The steered drive wheel of an automatic truck hangs below a slewing bearing. This gear is clamped between the two and turns the wheel by ±90°. Heights are from its underside.

- Below is the gearbox flange, 210 mm across, with a 154.95 mm pilot 5 mm high and twelve M8 threads on a 187 mm circle.
- Above is the bearing's outer ring, 210 mm in diameter, its underside at 19 mm. M8 screws pass through ring and gear into the flange.
- The pinion has 20 teeth, module 2.5, 20°, at 150 mm centres, and reaches from −1 to 23 mm.
- Steering torque peaks at 400 N m.
- An M10 cap screw, 113.5 mm from the axis, stands up as a dog. It meets end stops with up to 3.5 kN and trips a switch; its head sits at 22 mm.
- Open, greased; 300 a year.

Twice the centre distance less the pinion's 50 mm gives a 250 mm pitch circle and 100 teeth. I hob them all round, though only about half are used. The peak tooth force is 400 / 0.125 = 3.2 kN, and 42CrMo4, hardened, carries it on a 22 mm face.

The gear also locates the bearing. Its 155 mm bore sits on the gearbox pilot with 0.05 mm of play, and a recess in the top, 210.05 mm wide and 3 deep, centres the outer ring at the required 19 mm. Twelve 9 mm holes let the screws through, so one set clamps all three parts.

Between recess and tooth roots is a land about 17 mm wide. The dog's M10 thread is in the middle of it.

Hardening distorts a ring like this. The underside is therefore ground afterwards, and from it the bore and the bearing seat in one set-up, which keeps them on one axis.

CAD program (FreeCAD, mm):

```python
"""Ring gear."""

import math
import FreeCAD as App
import Part
from FreeCAD import Vector

CLEAR = {3: 3.4, 4: 4.5, 5: 5.5, 6: 6.6, 8: 9, 10: 11, 12: 13.5, 16: 17.5}
GEAR_W = 22
GEAR_BORE = 155
GEAR_RECESS = 3
MODULE = 2.5
RING_TEETH = 100
BACKLASH = 0.2
DOG_R = 113.5
SLEW_D = 210
SLEW_PCO = 187
SLEW_PLAY = 0.025


def polar(radius, angle):
    return Vector(radius * math.cos(math.radians(angle)), radius * math.sin(math.radians(angle)), 0)


def circle(diameter, count):
    return [polar(diameter / 2, 360 * k / count) for k in range(count)]


def through(shape, d, points):
    """Holes through a flat plate."""
    return shape.cut([Part.makeCylinder(d / 2, GEAR_W + 2, Vector(p.x, p.y, -1)) for p in points])


def gear_outline(teeth):
    """Involute teeth of 20 degrees, one of them on +x."""
    pitch = MODULE * teeth / 2
    base, root, tip = pitch * math.cos(math.radians(20)), pitch - 1.25 * MODULE, pitch + MODULE
    roll = lambda r: math.degrees(math.sqrt(r * r / base**2 - 1) - math.acos(base / r))
    half = lambda r: math.degrees((math.pi * MODULE / 2 - BACKLASH) / 2 / pitch) + roll(pitch) - roll(r)
    edges = []
    for k in range(teeth):
        mid = 360 * k / teeth
        for points in (
            [polar(r, mid - half(r)) for r in (root, pitch, tip)],
            [polar(tip, mid + way * half(tip)) for way in (-1, 0, 1)],
            [polar(r, mid + half(r)) for r in (tip, pitch, root)],
            [polar(root, mid + a) for a in (half(root), 180 / teeth, 360 / teeth - half(root))],
        ):
            edges.append(Part.Arc(*points).toShape())
    return Part.Face(Part.Wire(edges))


HOME_AT = Vector(0, -DOG_R, 0)

gear = gear_outline(RING_TEETH).extrude(Vector(0, 0, GEAR_W))
seat, floor = SLEW_D / 2 + SLEW_PLAY, GEAR_W - GEAR_RECESS
gear = gear.cut(Part.makeCylinder(GEAR_BORE / 2, GEAR_W))
gear = gear.cut(Part.makeCone(GEAR_BORE / 2 + 0.5, GEAR_BORE / 2, 0.5))
gear = gear.cut(Part.makeCylinder(seat, GEAR_RECESS, Vector(0, 0, floor)))
gear = gear.cut(Part.makeCone(seat, seat + 0.5, 0.5, Vector(0, 0, GEAR_W - 0.5)))
gear = through(gear, CLEAR[8], circle(SLEW_PCO, 12))
gear = through(gear, 10, [HOME_AT])

result = gear
Part.show(result)
```
